We need the painted outer skin for the foot of a pepper mill. It goes over a black inner body; heights are from the table. That body has a rim 65 mm across, up to 0.9 mm. Above the rim it is a cone, 63.7 mm across at the bottom and 47.4 mm at its flat top, 49.5 mm up, with a 1 mm edge radius.

A clear chamber stands on top of the skin. Its foot is 46.6 mm across, and a 37.4 mm spigot passes down the middle. Six keys under the foot, 2 mm wide and 2 mm high, reach radius 22.3 mm and must enter the inner body by at least 1.4 mm.

A hand grips the skin against 2 N m, and 200 N may come down through the chamber. The colour is baked on at 150 °C. Plan for 20,000 a year.

A baked finish and a hard grip point to metal. I choose 0.5 mm stainless 304: it resists dents, and the 2 mm keys still reach 1.5 mm into the inner body.

The skin is a cone, 65 mm across at the bottom and 48.6 mm at the top, so it opens towards its mouth and can be deep drawn with a solid punch. The top turns inwards as a flat lip with a 1.5 mm outside bend. The chamber's foot presses this lip onto the inner body, so the 200 N passes straight through 0.5 mm of steel.

The lip has a 42 mm hole with six notches, 2.4 mm wide and reaching radius 22.5 mm. That leaves 0.2 mm around each key for glue. Hole and notches are pierced after drawing, so that the draw doesn't distort them.

The lower edge ends 1.2 mm above the table, 0.3 mm clear of the black rim. The skin therefore always seats on its top.

CAD program (OpenSCAD, mm):

```openscad
// Base shell. Z = 0 is its lower edge, 1.2 mm above the table.

$fn = 144;

SHELL = 0.5;
GLUE = 0.2;
RIM = 1.2;  // height of the shell's lower edge above the table
FOOT_R = 32.5;
BASE_TOP_R = 24.3;
BASE_H = 50;
LIP_R = 21;
LIP_BEND = 1.5;
BORE_FOOT_R = 17;
KEYS = 6;
KEY_W = 2;
KEY_R = 22.3;
FRONT = -90;  // one key faces the front
NOTCH_CORNER = 0.3;

BEND_STEPS = 8;
EPS = 0.01;

// Radius of the base cone at height z above the table, less an inset.
function base_r(z, inset) =
    FOOT_R + (BASE_TOP_R - FOOT_R) * (z - RIM) / (BASE_H - RIM) - inset;

// Room for the clear chamber's keys in the shell's lip.
module key_notches() {
    length = KEY_R + GLUE - BORE_FOOT_R;
    width = KEY_W + 2 * GLUE;
    for (i = [0 : KEYS - 1])
        rotate(FRONT + i * 360 / KEYS)
            translate([BORE_FOOT_R, -width / 2])
                offset(r = NOTCH_CORNER, $fn = 32)
                    offset(delta = -NOTCH_CORNER)
                        square([length, width]);
}

// Half section of the base shell's form: its outside, or with an inset its inside.
// It can reach below the lower edge to cut it open.
module base_profile(inset, below = 0) {
    height = BASE_H - RIM - inset;
    bend = LIP_BEND - inset;
    slope = atan((FOOT_R - BASE_TOP_R) / (BASE_H - RIM));
    bend_x = base_r(BASE_H - inset, inset) - bend * tan((90 - slope) / 2);
    polygon(concat(
        [[0, -below], [base_r(RIM - below, inset), -below]],
        [for (i = [0 : BEND_STEPS])
            let (a = slope + (90 - slope) * i / BEND_STEPS)
            [bend_x + bend * cos(a), height - bend + bend * sin(a)]],
        [[0, height]]
    ));
}

difference() {
    rotate_extrude()
        difference() {
            base_profile(0);
            base_profile(SHELL, EPS);
            translate([-EPS, -EPS])
                square([LIP_R + EPS, BASE_H]);
        }
    translate([0, 0, BASE_H - RIM - SHELL - EPS])
        linear_extrude(SHELL + 2 * EPS)
            key_notches();
}
```
